When the drawer of a gel imaging cabinet is shut, something behind its hollow plastic front must close the 388 x 84 mm drawer opening against light and back a 5 mm foam seal. The seal presses on a bead 2 mm wide, 398 x 94 mm outside, with about 5 N in all, and wants backing for 3 mm beyond it; from the opening's middle, 4.2 mm screws at (±120, -22/-6) run from 8 mm spacers behind to 8.4 mm bosses in front, and the front's top wall leaves 51 mm upward. The part rides 300 mm out with the drawer, where its weight helps to tip the cabinet, may be splashed with buffer, and is needed 1,000 times a year.

No magnet acts here, so the plate can be aluminium. At 404 x 100 x 1.5 mm it weighs 60 cm³ x 2.7 = 0.16 kg; steel would add 0.3 kg at the far end of the open drawer. It is a flat laser-cut blank, powder coated black, which keeps stray light down and buffer off the metal.

The outline reaches 3 mm past the bead on all sides, as the foam needs, and stays more than 1 mm under the front's top wall. Its corners are rounded to 14 mm.

Four 5.5 mm holes let the screws pass with play, and the plate is clamped between spacers and bosses without fixings of its own. The ends stand out 78 mm from the screws to the bead. About 1.2 N of the foam's push falls on each, and bends it by at most 1.2 x 78³ / (3 x 70,000 x 28) = 0.1 mm, little beside the foam's 1.5 mm squeeze.

The model, in build123d:

```python
"""Drawer plate, seen from the front: y is the height above the table, so the opening's middle lies at (0, 203); z = 0 is the back, which carries the seal."""

from build123d import *

def pairs(x, *others):
    """Places on both sides of the middle."""
    return [(side * x, other) for other in others for side in (-1, 1)]


SHEET = 1.5
M5 = 5.5
DRAWER_WAY = (0, 203, 388, 84)
FRONT_SCREWS = pairs(120, 181, 197)


def rounded(corners, both=False):
    """A polygon from corners (x, y, radius); both: with their mirror images."""
    corners = [*corners, *[(-x, y, r) for x, y, r in corners[::-1] if both]]
    with BuildSketch() as s:
        Polygon(*[c[:2] for c in corners], align=None)
        for x, y, r in corners:
            if r:
                fillet(s.vertices().sort_by_distance((x, y))[0], r)
    return s.sketch.face()


def frame(x, z, width, height, out=0, radius=6):
    """A rounded rectangle, grown by out."""
    return rounded([(x + a * (width / 2 + out), z + b * (height / 2 + out), radius + out) for a, b in ((-1, -1), (1, -1), (1, 1), (-1, 1))])


def flat(face, thickness, *less):
    """A flat piece from its outline, less faces and (points, diameter)."""
    with BuildPart() as p:
        with BuildSketch():
            add(face)
            for cut in less:
                if isinstance(cut, Face):
                    add(cut, mode=Mode.SUBTRACT)
                else:
                    with Locations(*cut[0]):
                        Circle(cut[1] / 2, mode=Mode.SUBTRACT)
        extrude(amount=thickness)
    return p.part


result = flat(frame(*DRAWER_WAY, 8), SHEET, (FRONT_SCREWS, M5))
```
